This is the fixed upper housing of a hydraulic rotator that a rod clamp hangs from, 25 a year, outdoors. Datum: its joint face, shaft axis upward.

Below: a 139.96 mm ring, held with ten M8 screws on a 64 mm radius, the first at 0°, and set by a 6 mm dowel that stands 6 mm out of it at 18° on the same radius; oil at 150 bar can part the joint with 148 kN. Ring feeds: 45 mm radius, 144° and 216°. The 50 mm shaft rises 68 mm, with oil holes at 33.5 and 48.5 mm for two further lines. Around it sit a thrust bearing with shim, 70 mm across and 10 high, then a bush 55 mm outside and 12 long. Rotary seals are 57.5 mm outside and 3.2 wide.

Above: a 25 mm swing pin along x, 107 mm up, in 28 mm bushes greased through an M8x1 nipple in the lug, with 60 mm between its washers; 13 kN at proof. Four G1/4 hose couplings, 19 mm across flats, leave toward −x. A hose guard screws on at y ±54 with M8.

Lid, oil swivel and lifting lug in one body means curved outsides and many bores, which suits sand-cast ductile iron at 25 a year. The pattern has 2° draft, 1.2° on the lug, and parts under the rim; machined faces carry 2.5 mm of stock, the lug's sides 2.1 to 3.5 mm.

The bore steps up from bearing to bush to shaft. Three seal grooves, centred at 26, 41 and 56 mm, enclose two oil grooves at the heights of the shaft's holes. A small drain keeps pressure from building over the shaft's end.

The ports sit 43 mm up on a 57 mm radius, 24° apart. That puts them 23.7 mm from each other, just enough for couplings 22 mm across corners. The outer two lead down to the ring, the inner two to the swivel.

The lug is 59.2 mm wide, 0.4 mm clear a side, with a 32 mm radius round its bore. Each M8 screw holds 14.8 kN over 13 mm of thread.

The part in CadQuery (millimetres):

```python
"""Rotator head."""

import math
import cadquery as cq

M8 = (8, 1.25)
M8_FINE = (8, 1)
G14 = (13.16, 1.337)
LEAD_IN = 0.5
DRAFT, STOCK, BLEND = 2, 2.5, 2  # on the castings
CASE_D = 146
CASE_Z = 523
RING_D = 140
RING_H = 42
FACE_GAP = 0.025
END_FLOAT = 0.01
SHIM_T = 2
FEED_R = 45
RING_DOWEL, RING_DOWEL_ANGLE = (6, 12), 18
STACK_R = 64
STACK_N = 10
THRUST_NEEDLE = (50, 70, 8)
HEAD_BUSH = (50.06, 55, 12)
SHAFT_SEAL = (57.5, 3.2)
SEAL_GAP = 0.3
SHAFT_D = 50
SWIVEL_SEALS, SWIVEL_OIL, SWIVEL_TOP = (26, 41, 56), (33.5, 48.5), 68  # heights above the head's face
SWIVEL_GROOVE = (60, 5.4)
HEAD_Z, HEAD_T, HEAD_RIM = CASE_Z + RING_H, 20, 3
TURRET_R, TURRET_H, TURRET_HALF, PORT_H = 57, 61, 56, 43
PLINTH_X, PLINTH_Y, RIB_W, RIB_H = (-20, 46), 39, 18, 2.5
PORT_ANGLES = (216, 192, 168, 144)  # turn left, close, open, turn right
SWING_Z, LUG_R, LUG_W, LUG_FOOT = 672, 32, 59.2, 72
LUG_H = SWING_Z - HEAD_Z
SWING_BUSH = (25, 28, 25)
GUARD_SCREW_Y = 54
LUG_NIPPLE = (-15, 34)  # angle from level, radius of its seat
STUD_L = 12
UP, DOWN = (0, 0, 1), (0, 0, -1)
SIDES = (-1, 1)


def polar(r, angle, *z):
    return (r * math.cos(math.radians(angle)), r * math.sin(math.radians(angle)), *z)


def drilled(at, along, d, depth, **more):
    return dict(at=cq.Vector(at), along=cq.Vector(along), d=d, depth=depth, **more)


def reamed(at, along, d, depth):
    return drilled(at, along, d - 0.2, depth + 1, ream=d, countersink=d + 2 * LEAD_IN)


def tapped(at, along, thread, length):
    return drilled(at, along, round(thread[0] - thread[1], 1), length + 2 * thread[1], tap=thread[0], tap_depth=length)


def hole_tool(hole):
    """What a drill, with its reamer, tap or countersink, takes away."""
    r, depth = hole.get("ream", hole["d"]) / 2, hole["depth"]
    mouth = [(r, -0.5)]
    if "tap" in hole:
        mouth = [(hole["tap"] / 2, -0.5), (hole["tap"] / 2, hole["tap_depth"]), (r, hole["tap_depth"])]
    elif "countersink" in hole:
        mouth = [(hole["countersink"] / 2 + 0.5, -0.5), (r, hole["countersink"] / 2 - r)]
    tip = depth + r / math.tan(math.radians(hole.get("angle", 118) / 2))
    tool = turned([(0, -0.5), *mouth, (r, depth), (0, tip)])
    return tool.val().moved(cq.Location(cq.Plane(hole["at"], None, hole["along"])))


def turned(outline):
    """A closed outline of (radius, height), revolved."""
    return cq.Workplane("XZ").polyline(outline).close().revolve(360, (0, 0, 0), (0, 1, 0))


def between(a, b, d, beyond=0):
    way = cq.Vector(b) - cq.Vector(a)
    return drilled(a, way.normalized(), d, round(way.Length + beyond, 1))


STACK_PLACES = [polar(STACK_R, 360 * k / STACK_N) for k in range(STACK_N)]
G14_SEAT_D = 23
BEARING_SEAT_D = THRUST_NEEDLE[1] + 0.5
BEARING_ROOM = (THRUST_NEEDLE[1] + 2, THRUST_NEEDLE[2] - 0.8)  # clear of what turns: diameter, depth
NEEDLE_FLOOR = THRUST_NEEDLE[2] + SHIM_T + END_FLOAT - FACE_GAP
HEAD_BORES = [(RING_D, 0), BEARING_ROOM, (BEARING_SEAT_D, NEEDLE_FLOOR), (HEAD_BUSH[1], NEEDLE_FLOOR + HEAD_BUSH[2] + 0.2), (SHAFT_D + SEAL_GAP, SWIVEL_TOP + 2)]  # diameter, depth
HEAD_GROOVES = [(*size, h - size[1] / 2) for size, heights in ((SHAFT_SEAL, SWIVEL_SEALS), (SWIVEL_GROOVE, SWIVEL_OIL)) for h in heights]
LUG_NIPPLE_WAY = cq.Vector(0, -math.cos(math.radians(LUG_NIPPLE[0])), math.sin(math.radians(LUG_NIPPLE[0])))
LUG_NIPPLE_AT = LUG_NIPPLE_WAY * LUG_NIPPLE[1] + cq.Vector(0, 0, LUG_H)
HEAD_FACE_HOLES = [
    *[dict(tapped((x, y, 0), UP, M8, 15), depth=17, angle=140) for x, y in STACK_PLACES],
    dict(reamed(polar(STACK_R, RING_DOWEL_ANGLE, 0), UP, RING_DOWEL[0], RING_DOWEL[1] / 2), angle=140),
    *[drilled(polar(FEED_R, a, 0), UP, 6, PORT_H, angle=140) for a in PORT_ANGLES[::3]]]
HEAD_SPOTS = [
    *[drilled(polar(TURRET_R + 6, a, PORT_H), polar(-1, a, 0), G14_SEAT_D, 6, angle=180) for a in PORT_ANGLES],
    drilled(LUG_NIPPLE_AT + LUG_NIPPLE_WAY * 6, LUG_NIPPLE_WAY * -1, 14, 6, angle=180)]
HEAD_HOLES = [
    *[tapped(polar(TURRET_R, a, PORT_H), polar(-1, a, 0), G14, STUD_L + 1) for a in PORT_ANGLES],
    dict(tapped(LUG_NIPPLE_AT, LUG_NIPPLE_WAY * -1, M8_FINE, 8), depth=LUG_NIPPLE[1] - 10)]
HEAD_JIG_HOLES = [
    *[between(polar(TURRET_R - STUD_L - 3, a, PORT_H + 0.45 * (h - PORT_H)), polar(SWIVEL_GROOVE[0] / 2, a, h), 5, 1.5) for a, h in zip(PORT_ANGLES[1:3], SWIVEL_OIL)],
    between((0, LUG_R + 5, SWIVEL_TOP - 2), (0, SHAFT_D / 2 - 1, SWIVEL_TOP + 0.5), 2.5),  # drains the room over the shaft
    *[tapped((0, s * GUARD_SCREW_Y, HEAD_T), DOWN, M8, 12) for s in SIDES]]


def lug_slab(r, half, root):
    """A round-topped slab whose sides run from its root to touch the top's circle."""
    foot, rise = r + 1.2, LUG_H - root
    angle = math.degrees(math.atan2(rise, -foot) - math.acos(-r / math.hypot(foot, rise)))
    y, z = polar(r, angle)
    return (
        cq.Workplane("YZ", origin=(-half, 0, 0))
        .moveTo(foot, root)
        .lineTo(y, LUG_H + z)
        .threePointArc((0, LUG_H + r), (-y, LUG_H + z))
        .lineTo(-foot, root)
        .close()
        .extrude(2 * half)
    )


def head_casting():
    """A lid with a plinth, which fans out into a turret for the four ports, and a ribbed lug; parted under its rim."""
    root = TURRET_H - 10
    lug = lug_slab(LUG_R, LUG_W / 2 + 8, root).union(lug_slab(LUG_R + RIB_H, RIB_W / 2, root))
    lug = (
        lug.edges()
        .filter(lambda e: math.isclose(abs(e.Center().x), RIB_W / 2, abs_tol=0.01) and e.Center().z > TURRET_H)
        .fillet(1.2)
    )
    low, high = (LUG_W / 2 + 4, root), (LUG_W / 2 + 2, LUG_H + LUG_R + 5)
    lug = lug.intersect(
        cq.Workplane("XZ", origin=(0, 2 * LUG_R, 0))
        .polyline([low, high, (-high[0], high[1]), (-low[0], low[1])])
        .close()
        .extrude(4 * LUG_R)
    )

    neck, nose = [[(x, s * PLINTH_Y) for s in SIDES] for x in PLINTH_X]
    plan = (
        cq.Sketch()
        .arc((0, 0), TURRET_R + 3.5, 180 - TURRET_HALF, 2 * TURRET_HALF)
        .segment(neck[0])
        .segment(nose[0])
        .segment(nose[1])
        .segment(neck[1])
        .close()
        .assemble()
        .vertices(">X")
        .fillet(22)
        .reset()
        .vertices(cq.selectors.BoxSelector((-TURRET_R, -TURRET_R, -1), (PLINTH_X[0] + 1, TURRET_R, 1)))
        .fillet(8)
        .reset()
    )
    plinth = (
        cq.Workplane("XY", origin=(0, 0, HEAD_T))
        .placeSketch(plan)
        .extrude(TURRET_H - HEAD_T, taper=DRAFT)
        .faces(">Z")
        .edges()
        .fillet(3)
    )
    lid = (
        turned([(0, -HEAD_RIM - STOCK), (CASE_D / 2 + 0.8, -HEAD_RIM - STOCK), (CASE_D / 2 - 0.2, HEAD_T), (0, HEAD_T)])
        .faces(">Z")
        .edges()
        .fillet(3)
    )
    inside = TURRET_R + 8
    casting = (
        plinth.union(lid)
        .edges(cq.selectors.BoxSelector((-inside, -inside, HEAD_T - 0.1), (inside, inside, HEAD_T + 0.1), boundingbox=True))
        .fillet(BLEND)
    )
    return casting.union(lug).edges("|Y").filter(lambda e: e.Length() > LUG_W).fillet(BLEND)


head = head_casting().cut(cq.Workplane("XY", origin=(0, 0, -HEAD_RIM)).circle(CASE_D).extrude(-2 * STOCK))

steps = [(0, -HEAD_RIM)]
for d, depth in HEAD_BORES:
    mouth = steps[-1][1]
    steps += [(d / 2, mouth), (d / 2, depth)] if (d, depth) in HEAD_BORES[1:3] else [(d / 2 + LEAD_IN, mouth), (d / 2, mouth + LEAD_IN), (d / 2, depth)]
head = head.cut(turned([*steps, (0, steps[-1][1])]))
for d, width, at in HEAD_GROOVES:
    head = head.cut(cq.Workplane("XY", origin=(0, 0, at)).circle(d / 2).extrude(width))

head = head.cut(
    cq.Workplane("XY", origin=(0, 0, LUG_FOOT))
    .pushPoints([(s * (LUG_W / 2 + 10), 0) for s in SIDES])
    .box(20, 3 * LUG_R, 3 * LUG_R, centered=(True, True, False))
)

# a bore through the lug, with a lead-in at each end
half = [(LUG_W / 2 + 0.5, 0), (LUG_W / 2 + 0.5, SWING_BUSH[1] / 2 + LEAD_IN + 0.5), (LUG_W / 2 - LEAD_IN, SWING_BUSH[1] / 2)]
head = head.cut(
    cq.Workplane("XZ", origin=(0, 0, LUG_H))
    .polyline([*half, *[(-x, r) for x, r in reversed(half)]])
    .close()
    .revolve(360, (0, 0, 0), (1, 0, 0))
)

for hole in HEAD_FACE_HOLES + HEAD_SPOTS + HEAD_HOLES + HEAD_JIG_HOLES:
    head = head.cut(hole_tool(hole))

result = head
```
